Divider for the hydraulic tank of a machine that works across steep slopes. It stands fore and aft in the middle, slows the oil as it surges sideways, and keeps returning oil from running straight to the suction port.

Datum: the tank floor, at the inner face of the front wall.

- The tank is 207 mm deep inside. Its top is 302 mm high at the front and rises to the rear.
- The return enters in the right half; the suction port is in the floor of the left half, 150 mm from the middle.
- The pumps' case drain enters through the front wall, 24 mm left of the middle and 77 mm above the floor.
- A filler strainer hangs down to 300 mm above the floor.
- The divider goes onto the floor first. The folded top and rear wall are then lowered over it, and it can't be reached again.
- About 30 litres a minute must pass at any oil level in use.
- Mineral oil, 250 a year.

Only the floor weld holds this plate, so it must stand alone and leave room for the tank to come down over it. It is 199 mm wide, which leaves 4 mm to the front and rear walls, and 247 mm high, about 50 mm below the strainer.

Two 40 mm holes, centred 57 mm above the floor, let the oil through low down. Thirty litres a minute through 2,513 mm² moves at 0.2 m/s: slow enough to keep the two sides apart in a surge, yet the suction side stays supplied. Above the top edge the two sides are open to each other, so air moves freely.

The brief puts the plate in the middle, but there the pumps' case drain would enter 24 mm to its left, in the suction half, and that oil could run straight to the suction port. So the plate stands 60 mm to the left of the middle, between the drain and the suction port. A front hole that started 29 mm from the front wall, right beside the drain, would still let that oil through almost straight. So that hole starts 79 mm from the wall, which leaves 10 mm of steel between the two. The plate stands off the middle, but still breaks the surge: it parts the tank's 450 mm width into 163 mm on the left and 283 mm on the right.

It is laser-cut from 3 mm S235, which welds readily to a steel floor. If oil stood against one side only, up to the top, its 52 N at 82 mm height would bend the foot by about 14 MPa.

The model, in OpenSCAD:

```openscad
// Oil baffle, in the machine's coordinates: x runs aft, y to the right, z up.
// The brief's datum lies at x = -409, z = 533; the tank's middle is y = 0.

$fn = 96;

DECK_Z = 520;
DECK_WALL = 8;
DECK_TOP = DECK_Z + DECK_WALL;
OIL_X = [-412, -199];
OIL_WALL = 3;
OIL_FLOOR = 5;
BAFFLE_Y = -60;  // between the pumps' case drain, at -24, and the suction port, at -150

module oblong(u0, u1, v0, v1) {
    translate([u0, v0]) square([u1 - u0, v1 - v0]);
}

// Stands an (x, z) profile up at y; extrusions from it run to the left.
module side_view(y) {
    translate([0, y, 0]) rotate([90, 0, 0]) children();
}

// Round holes at the given places.
module holes(diameter, places) {
    for (p = places) translate(p) circle(d = diameter);
}

module oil_baffle() {
    side_view(BAFFLE_Y + OIL_WALL / 2)
        linear_extrude(OIL_WALL)
            difference() {
                oblong(OIL_X[0] + OIL_WALL + 4, OIL_X[1] - OIL_WALL - 4, DECK_TOP + OIL_FLOOR, 780);
                holes(40, [for (x = [-310, -260]) [x, 590]]);  // both well behind the drain, which enters at the front wall
            }
}

oil_baffle();
```
